Enclose the drive that tilts a water cannon. The origin is on the tilt axis; x points out of the cannon's side, y to the rear, z up.

- The drive stands on an 8 mm plate from x = 46. The plate spans y -73.3 to 87.3 and z -90.3 to 83.3, with a 2 mm rubber band round its edge. M4 threads lie in its front and rear edges at x 50, z -45 and 0.
- Gears and cords reach x = 127.
- A 17 mm shaft leaves upward at (78, 60), in a seal of 25 mm outside diameter and 4 mm width. A handwheel turns above z = 100; the shaft is its hub, and lifts off with it from a stub that ends at z = 78.
- Cable glands: M16 below at (112, -35); M12 in front at (72, 52 high) and at the rear at (112, 10 high).
- A 12 mm grease plug on top and an M5 vent in front.

Expect hose jets, sun and radiant heat, though the robot sprays itself. 120 a year, black.

A deep cap that pulls straight off the plate suits injection moulding: one direction of draw, no undercuts. The volume is low for a mould, so the tool stays simple and every side hole is drilled afterwards in a jig. ASA in black stands sun and water. It softens near 100 °C, so it relies on the robot's spray.

The wall is about 3 mm throughout. The bottom and the rear have 1.2° of draft; beyond the rim the top leans in by 6° and the front by 10°. The outer face is at x = 138, which leaves 8 mm inside over the cords. The top is at z = 88 and the collar of the shaft's seal ends at z = 90, both under the handwheel.

The rim overlaps the plate's edge and leaves 1.7 mm for the 2 mm band, so the four M4 screws through the rim need not squeeze a face joint. The upper front corner is cut back by a large radius, and the outer edges are rounded by 12 mm.

Drilled holes: 25 mm for the shaft's seal, 19 below it for the shaft, 16.5 and two of 12.5 for the glands, 12 for grease, 5.5 for the vent and four of 4.5 for the screws.

The shaft's seal sits in a collar. It is 4 mm wide, but the sloping top alone closes round a 25 mm hole over only 0.5 mm of height, so a hose jet could tilt the seal or push it in. An ASA collar of 31 mm outside diameter, with its foot cut to the slope, is therefore bonded on top up to z = 90, which stays 10 mm under the handwheel. Moulded on, it would be an undercut. Collar and cover are then bored together from above: 25 mm wide and 4 mm deep for the seal, which is pressed in flush, and 19 mm from there on. That holds the seal over its full width, on a ledge at least 2 mm thick, and leaves 1 mm round the shaft.

CAD program (build123d, mm):

```python
"""Elevation cover."""

import math
from build123d import *

DOWN = (0, 0, -1)
REAR = (0, 1, 0)
FRONT = (0, -1, 0)
CLEAR = {3: 3.4, 4: 4.5, 5: 5.5, 6: 6.6, 8: 9, 10: 11, 12: 13.5, 16: 17.5}  # ISO 273 clearance holes
GROMMET_D = 12
GEAR_PLATE_T = 8
WORM_HEIGHT = 24
MODULE = 2
WORM_D = 24
SLEW_TEETH = 62
ELEVATION_TEETH = 48
LEAD_ANGLE = math.degrees(math.asin(MODULE / WORM_D))
LEAD = math.pi * MODULE / math.cos(math.radians(LEAD_ANGLE))
SLEW_CENTRES, ELEVATION_CENTRES = ((teeth * LEAD / math.pi + WORM_D) / 2 for teeth in (SLEW_TEETH, ELEVATION_TEETH))
BODY_FACES = (-50, 46)
ELEVATION_WORM_X = BODY_FACES[1] + GEAR_PLATE_T + WORM_HEIGHT
COVER_T = 3
KNOB_SEAL = (25, 17, 4)
KNOB_COLLAR = (31, 90)  # bonded on round the shaft's seal: outside diameter, top
ELEVATION_COVER, ELEVATION_COVER_X, COVER_DRAFT = (-78, 92, -95, 88), 138, 1.2  # front, rear, bottom, top; outer face; degrees
ELEVATION_COVER_SCREWS = (-45, 0)
FEED_D = 10
CORD_D = 6
FEED_GLAND, CORD_GLAND = (16, 19, 22, FEED_D), (12, 15, 18, CORD_D)  # EN 62444: thread, across flats, height, cord
CORD_PORTS = {"feed": ((112, -35, -93.62), (0.021, 0, -1)), "nozzle": ((72, -65.83, 51.9), (0.082, -0.864, 0.497)), "camera": ((112, 90.62, 10), (0.021, 1, 0))}  # on the elevation cover: place, way out
VENT_D = 5
ELEVATION_VENT = ((85, -72.59, -26), (0.177, -0.984, 0))
GREASE_PORT = ((84, -20, 83.9), (0.08, -0.18, 0.98))


def outline(plane, points):
    """A sketch through corner points; a third value rounds that corner."""
    corners = [Vector(p[0], p[1]) for p in points]
    if sum(a.cross(b).Z for a, b in zip(corners, corners[1:] + corners[:1])) < 0:
        points, corners = points[::-1], corners[::-1]
    turns = []
    for k, (point, corner) in enumerate(zip(points, corners)):
        back, on = (corners[k - 1] - corner).normalized(), (corners[(k + 1) % len(corners)] - corner).normalized()
        radius, half = point[2] if len(point) > 2 else 0, math.radians(back.get_angle(on)) / 2
        leg = radius / math.tan(half)
        turns.append((corner + back * leg, radius and corner + (back + on).normalized() * (radius / math.sin(half) - radius), corner + on * leg))
    with BuildSketch(plane) as sketch:
        with BuildLine():
            for k, (start, middle, end) in enumerate(turns):
                if (start - turns[k - 1][2]).length > 1e-6:
                    Line(turns[k - 1][2], start)
                if isinstance(middle, Vector):
                    ThreePointArc(start, middle, end)
        make_face()
    return sketch.sketch


def rod(start, axis, diameter, length, mode=Mode.ADD):
    """A cylinder from start along axis, in the active part."""
    with Locations(Plane(start, z_dir=axis).location):
        Cylinder(diameter / 2, length, align=(Align.CENTER, Align.CENTER, Align.MIN), mode=mode)


def side(x):
    """Looking at a face toward +x: the sketch's axes are y and z."""
    return Plane.YZ.offset(x)


def elevation_outline(plane, inset, taper=0):
    fore, aft, low, high = ELEVATION_COVER
    return outline(plane, [(fore + inset + taper, low + inset, 18 - inset), (aft - inset, low + inset, 14 - inset), (aft - inset, high - inset - taper / 2, 20 - inset), (fore + inset + taper, high - inset - taper / 2, 74 - inset - 2 * taper)])


def elevation_cover_form(inset):
    rim, seam, draft = BODY_FACES[1], BODY_FACES[1] + GEAR_PLATE_T + 2, math.tan(math.radians(COVER_DRAFT))
    with BuildPart(mode=Mode.PRIVATE) as form:
        loft([elevation_outline(side(x), inset + draft * (x - rim), taper) for x, taper in ((rim - inset, 0), (seam, 0), (ELEVATION_COVER_X - inset, 13))], ruled=True)
        fillet(form.faces().sort_by(Axis.X)[-1].edges(), 12 - inset)
    return form.part


ELEVATION_COVER_HOLES = [  # start, direction, diameter, depth
    ((ELEVATION_WORM_X, ELEVATION_CENTRES, KNOB_COLLAR[1]), DOWN, KNOB_SEAL[0], KNOB_SEAL[2]),  # the seal's seat
    ((ELEVATION_WORM_X, ELEVATION_CENTRES, KNOB_COLLAR[1]), DOWN, KNOB_SEAL[1] + 2, 12),  # the shaft's way through the ledge under it
    *[(Vector(place) + Vector(out).normalized(), -Vector(out).normalized(), diameter, 6)
      for (place, out), diameter in zip((*CORD_PORTS.values(), GREASE_PORT, ELEVATION_VENT), (FEED_GLAND[0] + 0.5, CORD_GLAND[0] + 0.5, CORD_GLAND[0] + 0.5, GROMMET_D, CLEAR[VENT_D]))],
    *[((BODY_FACES[1] + GEAR_PLATE_T / 2, y, z), inward, CLEAR[4], 4) for y, inward in zip(ELEVATION_COVER, (REAR, FRONT)) for z in ELEVATION_COVER_SCREWS],
]

with BuildPart() as cover:
    add(elevation_cover_form(0))
    rod((ELEVATION_WORM_X, ELEVATION_CENTRES, KNOB_COLLAR[1]), DOWN, KNOB_COLLAR[0], 8)  # the collar runs into the sloping top; the inside is cut after it
    add(elevation_cover_form(COVER_T), mode=Mode.SUBTRACT)
    for hole in ELEVATION_COVER_HOLES:
        rod(*hole, Mode.SUBTRACT)

result = cover.part
```
